This cover closes a machine's control box and carries its panel. Behind it are mains parts, so fingers must stay out. Datum: the panel's centre; x right, z up.

- It stands on a flat tray, 106 mm wide. Brackets meet its end walls at z = ±144, with M4 screws at x = ±40, 12 mm from the tray.
- Rocker switch: cut-out 22 x 28.5 at (-19, 115).
- Lamp: 8.2 mm at (27, 116). Fuse holder: 12.5 mm at (35, 69), 28 mm deep.
- Alarm lamp: 88 x 22 at (0, -86), 9 mm deep. A power supply, 28 mm high on the tray, lies behind it, with wires between.
- Buzzer: centre (-17, 69), body 48 mm square, 42 mm of sounding face, M3 screws on a 40 mm square. Its sound must get out.
- An earth lead needs an M4 post in the lower end.
- Oil mist. 500 a year.

A closed pan keeps fingers and oil out best, so all four walls come from one sheet of 1.2 mm DC01, laser-cut and bent. The ends lap over the sides, and the four corners are welded, dressed and painted. The rim lies on the tray all round.

The alarm lamp sets the depth: 9 mm of lamp and 28 mm of power supply leave 9 mm for wires in a 46 mm box. The long edges are bent to a 3 mm inside radius, the end ones to 1 mm.

The sheet would hold less than two turns of an M4 thread. The end walls therefore get 5.4 mm holes for clinched nuts, and the lower one a 7.1 mm hole for a clinched earth post.

The buzzer sounds through five rows of slots, 4 mm wide and 8 mm apart, arranged as a round grille and too narrow for a finger. All five lie wholly over the buzzer's body. A further row at the top and bottom would lie 22 to 26 mm from the buzzer's middle, off its sounding face, and its body ends at 24 mm: each would leave a 2 mm gap into the box, open to oil mist and to a thin wire. The other openings fit their parts and are filled by them.

The model, in CadQuery:

```python
"""Control cover."""

import cadquery as cq

BOX = (106, 46, 288)
BOX_T = 1.2
BOX_R = 3
BOX_END_R, BOX_SEAM = 1, 0.2  # the ends lap over the sides
BOX_BREAK = 0.2  # its brushed outer edges
BRACKET_SCREW = (8, 12)
TRAY_SCREWS = [(x, s * (BOX[2] / 2 + BRACKET_SCREW[0])) for x in (-40, 40) for s in (-1, 1)]
ROCKER_AT, ROCKER_CUT = (-19, 115), (22, 28.5)
LAMP_AT, FUSE_AT = (27, 116), (35, 69)
GRILLE_AT, GRILLE_PITCH, GRILLE_SLOT, BUZZER_PITCH = (-17, 69), 8, 4, 40
GRILLE_ROWS = [(3, 15), (5, 20), (10, 22), (5, 20), (3, 15)]  # each row's slots, from and to each side of the middle; the buzzer's body covers them all
ALARM_Z = -86
ALARM_CUT = (88, 22)
BUZZER_SCREWS = [(GRILLE_AT[0] + x * BUZZER_PITCH / 2, GRILLE_AT[1] + z * BUZZER_PITCH / 2) for x in (-1, 1) for z in (-1, 1)]
EARTH_POST = (7.1, 8)
COVER_EARTH_AT = (-24, -12)
CLINCH = (5.4, 7.9, 0.9, 2)  # M4 self-clinching nut: shank, body, their lengths


def block(xs, ys, zs):
    size = [abs(b - a) for a, b in (xs, ys, zs)]
    return cq.Workplane("XY").box(*size, centered=False).translate((min(xs), min(ys), min(zs)))


def control_cover_blank():
    """A pan whose rim lies on the tray at y = 0."""
    t, (w, depth, h) = BOX_T, BOX
    corner, end = BOX_R + t, BOX_END_R + t

    # front and sides, bent along z
    zs = (end - h / 2, h / 2 - end)
    cover = block((-w / 2, w / 2), (-depth, 0), zs).edges("<Y and |Z").fillet(corner)
    cover = cover.cut(block((t - w / 2, w / 2 - t), (t - depth, 0), zs).edges("<Y and |Z").fillet(BOX_R))

    # front and ends, bent along x
    xs = (corner - w / 2, w / 2 - corner)
    ends = block(xs, (-depth, 0), (-h / 2, h / 2)).edges("<Y and |X").fillet(end)
    ends = ends.cut(block(xs, (t - depth, 0), (t - h / 2, h / 2 - t)).edges("<Y and |X").fillet(BOX_END_R))
    cover = cover.union(ends)

    for s in (-1, 1):
        cover = cover.union(block((s * w / 2, s * (w / 2 - t)), (corner - depth, 0), (BOX_SEAM + t - h / 2, h / 2 - t - BOX_SEAM)))
        cover = cover.union(block((-w / 2, w / 2), (end - depth, 0), (s * h / 2, s * (h / 2 - t))))

    # openings in the front
    openings = (
        cq.Workplane("XZ", origin=(0, -depth, 0))
        .pushPoints([ROCKER_AT]).rect(*ROCKER_CUT)
        .pushPoints([(0, ALARM_Z)]).rect(*ALARM_CUT)
        .pushPoints([LAMP_AT]).circle(8.2 / 2)
        .pushPoints([FUSE_AT]).circle(12.5 / 2)
        .pushPoints(BUZZER_SCREWS).circle(3.4 / 2)
    )
    for k, (inner, outer) in enumerate(GRILLE_ROWS):
        row = GRILLE_AT[1] + (k - 2) * GRILLE_PITCH
        openings = openings.pushPoints(
            [(GRILLE_AT[0] + s * (inner + outer) / 2, row) for s in (-1, 1)]
        ).slot2D(outer - inner, GRILLE_SLOT)
    cover = cover.cut(openings.extrude(-2 * t))

    # earth post in the lower end, clinch nuts in both ends
    lower_end = cq.Workplane("XY", origin=(0, 0, -h / 2))
    earth = lower_end.pushPoints([COVER_EARTH_AT]).circle(EARTH_POST[0] / 2).extrude(t)
    nuts = (
        cq.Workplane("XY", origin=(0, 0, -h / 2))
        .pushPoints([(at, -BRACKET_SCREW[1]) for at, up in TRAY_SCREWS if up > 0])
        .circle(CLINCH[0] / 2)
        .extrude(h)
    )
    return cover.cut(earth).cut(nuts)


def on_rim(edge):
    """The square outside edges, but for the round holes and the short ones across the thickness."""
    if edge.IsClosed() or edge.Length() < 2.5:
        return False
    w, depth, h = BOX
    corner, end, tol = BOX_R + BOX_T, BOX_END_R + BOX_T, 0.01
    c = edge.Center()
    x, y, z = abs(c.x), c.y, abs(c.z)
    front = y < tol - depth and x < w / 2 - corner - tol and z < h / 2 - end - tol
    side = x > w / 2 - tol and y > corner - depth + tol
    ends = z > h / 2 - tol and (y > end - depth + tol or x > w / 2 - corner)
    return front or side or ends


result = control_cover_blank().edges().filter(on_rim).chamfer(BOX_BREAK)
```
